The disc of a small high-vacuum valve carries an FKM O-ring, 18 mm bore and 3 mm cord, that closes on a flat seat. We need the part that forms the groove's inner wall and keeps the ring from dropping out when the disc lifts.

Depths are measured from the disc's face, which stops metal to metal on the seat:
- The groove's floor is at 2.4 mm. Its outer wall undercuts at 66° to the face, and its rounded lip is Ø23.8 at the narrowest.
- A 316L recess, Ø16.6 with its floor at 3.2 mm, receives the part on the same axis.
- The seat's flat begins at Ø16.6. The part must never touch it.

The ring is renewed in service; this part stays in for good. Up to 1 bar acts across the ring, either way. No gas trapped at 1e-8 mbar; bake at 150 °C. Yearly need: 2,500.

The ring has to be caught between two lips closer together than its 3 mm cord. I give this part a 66° flank to mirror the outer one, and round its lip to R0.25 so that it does not cut the rubber. The lips then stand 2.8 mm apart.

It is turned from 316L bar, the metal of the disc, so the two can be welded. The Ø16.5 foot centres it in the recess with 0.05 mm all round, and a 0.3 mm chamfer lets it bottom past the corner radius. It is 3.1 mm high in a 3.2 mm recess, so its face lies 0.1 mm back and misses the seat.

The Ø13 bore lets a laser reach the joint at the recess floor. Three short stitches hold the part, and gas escapes between them. A Ø1 cross hole vents the groove behind the ring into the bore. Its edge stays 0.5 mm above the groove's floor, where the ring seals.

CAD program (FreeCAD, mm):

```python
"""Seal retainer. Inner flank of the poppet's dovetail; a piece apart, so that the groove is turned without a face-grooving tool"""

from math import radians, tan
import FreeCAD as App
import Part
from FreeCAD import Vector

BREAK = 0.3
PLAY = 0.1
DOVETAIL_MOUTH = 2.5
DOVETAIL_ANGLE = 66
DOVETAIL_LIP = 0.25
RETAINER_D, RETAINER_BORE, RETAINER_H, RETAINER_SUNK, BLEED_D, BLEED_H = 16.6, 13, 3.2, 0.1, 1, 1.4
UNDERCUT = 2 / tan(radians(DOVETAIL_ANGLE))  # on the diameter, for each mm of depth
SEAT_RING = (18, 3)


def half_section(*corners):
    """Face to revolve about Z, from (diameter, height) corners."""
    points = [Vector(d / 2, 0, z) for d, z in corners]
    return Part.Face(Part.makePolygon(points + points[:1]))


def rims(piece, *corners):
    """The round edges at these (diameter, height) corners."""
    return [e for e in piece.Edges if isinstance(e.Curve, Part.Circle) for d, z in corners
            if abs(e.Curve.Radius - d / 2) + (e.Curve.Center - Vector(0, 0, z)).Length < 0.001]


mouth, foot = sum(SEAT_RING) - DOVETAIL_MOUTH - UNDERCUT * RETAINER_SUNK, RETAINER_D - PLAY
retainer = half_section((RETAINER_BORE, RETAINER_SUNK), (mouth, RETAINER_SUNK), (foot, RETAINER_SUNK + (mouth - foot) / UNDERCUT),
                        (foot, RETAINER_H), (RETAINER_BORE, RETAINER_H)).revolve(Vector(0, 0, 0), Vector(0, 0, 1), 360)
retainer = retainer.makeFillet(DOVETAIL_LIP, rims(retainer, (mouth, RETAINER_SUNK)))
retainer = retainer.makeChamfer(BREAK, rims(retainer, (foot, RETAINER_H)))  # clears the corner radius of its seat
retainer = retainer.cut(Part.makeCylinder(BLEED_D / 2, mouth / 2, Vector(0, 0, BLEED_H), Vector(1, 0, 0)))

result = retainer
Part.show(result)
```
